- Closes the open end of a drone's landing skid, so that the cut edge doesn't scratch floors, hands or the carrying case.
- The skid is a plain tube, 10 mm outside and 8 mm inside, sawn square. It has no holes or grooves near its end.
- Datum: the tube's end face. The skid's other fittings begin more than 60 mm from it.
- The cap should go on by hand, without glue or tools, and stay on when the skid slides over grass or gravel.
- The carrying case leaves up to 20 mm beyond each tube end.
- Make 12,000 a year for use in sun, damp and dust.

A soft cap that stretches over the tube needs no fastener, so I mould it in TPE. The bore is 9.6 mm for a 10 mm tube, and that 0.4 mm of stretch grips all round.

The sleeve covers 13 mm of the tube, with a 0.8 mm wall that stays easy to push on by hand. A small ring stands 0.15 mm into the bore, 3 mm from the mouth, and presses harder on the tube there. It is low and round, so the moulding can still be stripped off its core without a collapsing tool.

The end is 1 mm thick, with its outer edge rounded to 1 mm, so it slides over rough ground and adds little to the skid's length. A 2 mm vent in the middle lets air out as the cap goes on.

The part in build123d (millimetres):

```python
"""Skid cap. The skid's end rests at z = 0."""

from build123d import *

SKID_D = 10
CAP_L, CAP_WALL, CAP_END, CAP_GRIP, CAP_VENT = 14, 0.8, 1, 0.4, 2
CAP_BEAD, CAP_BEAD_R, CAP_BEAD_AT = 0.15, 0.4, 3    # a gripping ring inside the mouth
BELOW = (Align.CENTER, Align.CENTER, Align.MAX)
ABOVE = (Align.CENTER, Align.CENTER, Align.MIN)

bore = (SKID_D - CAP_GRIP) / 2
with BuildPart() as cap:
    with Locations((0, 0, CAP_END)):
        Cylinder(bore + CAP_WALL, CAP_L, align=BELOW)
    fillet(cap.edges().sort_by(Axis.Z)[-1], CAP_END)
    Cylinder(bore, CAP_L, align=BELOW, mode=Mode.SUBTRACT)
    Cylinder(CAP_VENT / 2, CAP_END, align=ABOVE, mode=Mode.SUBTRACT)
    with BuildSketch(Plane.XZ):
        with Locations((bore - CAP_BEAD + CAP_BEAD_R, CAP_END - CAP_L + CAP_BEAD_AT)):
            Circle(CAP_BEAD_R)
    revolve(axis=Axis.Z)

result = cap.part
```
